Cool the power transistors of a drone's speed controller, which sits in the wash of a propeller. The board is 24.4 mm wide. Its six upper transistors stand 1 mm high in a field 13.4 x 20.2 mm, centred across the board and 6.3 mm off its middle lengthwise. On them lies a soft thermal pad of 6 W/mK, 1.25 mm thick, that must stay squeezed by 0.25 mm. Solder joints begin 16 mm either side of the board's middle. The controller loses an estimated 10 W at 40 A, in air up to 40 °C, and cloth tape will be wrapped round sink and board. Plan for 4,000 pieces a year.

The section is the same along its whole length, so I use a 6063-T6 profile and saw it to 29 mm. That ends 1.5 mm short of the solder joints on both sides.

A rail 1 mm wide runs down each edge and stands on the board. The rails are 2 mm high: 1 mm for the transistors and 1 mm for the squeezed pad. Bonded down, they set the squeeze without springs or screws. At 6 W/mK, 1 mm of pad over 180 mm² of transistor drops about 9 K even if all 10 W went this way.

The plate above is 2.4 mm thick. Six grooves, 1.8 mm wide and 1.2 mm deep, add surface and leave 1.2 mm to spread the heat. They run lengthwise, so under the tape they stay open at their ends. The upper edges are bevelled 1.4 mm, so the tape doesn't turn over a sharp corner. The temperature must be measured with the propeller running.

CAD program (CadQuery, mm):

```python
"""Heat sink."""

import cadquery as cq

ESC_W = 24.4
ESC_T = 2
ESC_Z = 3.2
ESC_TOP = ESC_Z + ESC_T
FET = (6, 5, 1)
SINK_L, SINK_T, SINK_RAIL, SINK_GROOVES, SINK_GROOVE, SINK_BEVEL = 29, 2.4, 1, 6, (1.8, 1.2), 1.4
GAP_PAD_T, GAP_PAD_SQUEEZE = 1.25, 0.25
SINK_Z = ESC_TOP + FET[2] + GAP_PAD_T - GAP_PAD_SQUEEZE


def sink_section():
    """Points (across, up) of the profile: a rail on each edge of the board, and grooves for the air."""
    half, drop, (width, depth) = ESC_W / 2, SINK_Z - ESC_TOP, SINK_GROOVE
    pitch = (ESC_W - 2 * SINK_BEVEL - 1) / SINK_GROOVES
    points = [(-half, -drop), (SINK_RAIL - half, -drop), (SINK_RAIL - half, 0), (half - SINK_RAIL, 0), (half - SINK_RAIL, -drop), (half, -drop),
              (half, SINK_T - SINK_BEVEL), (half - SINK_BEVEL, SINK_T)]
    for k in range(SINK_GROOVES):
        y = ((SINK_GROOVES - 1) / 2 - k) * pitch
        points += [(y + width / 2, SINK_T), (y + width / 2, SINK_T - depth), (y - width / 2, SINK_T - depth), (y - width / 2, SINK_T)]
    return points + [(SINK_BEVEL - half, SINK_T), (-half, SINK_T - SINK_BEVEL)]


sink = cq.Workplane("YZ").polyline(sink_section()).close().extrude(SINK_L / 2, both=True)

result = sink
```
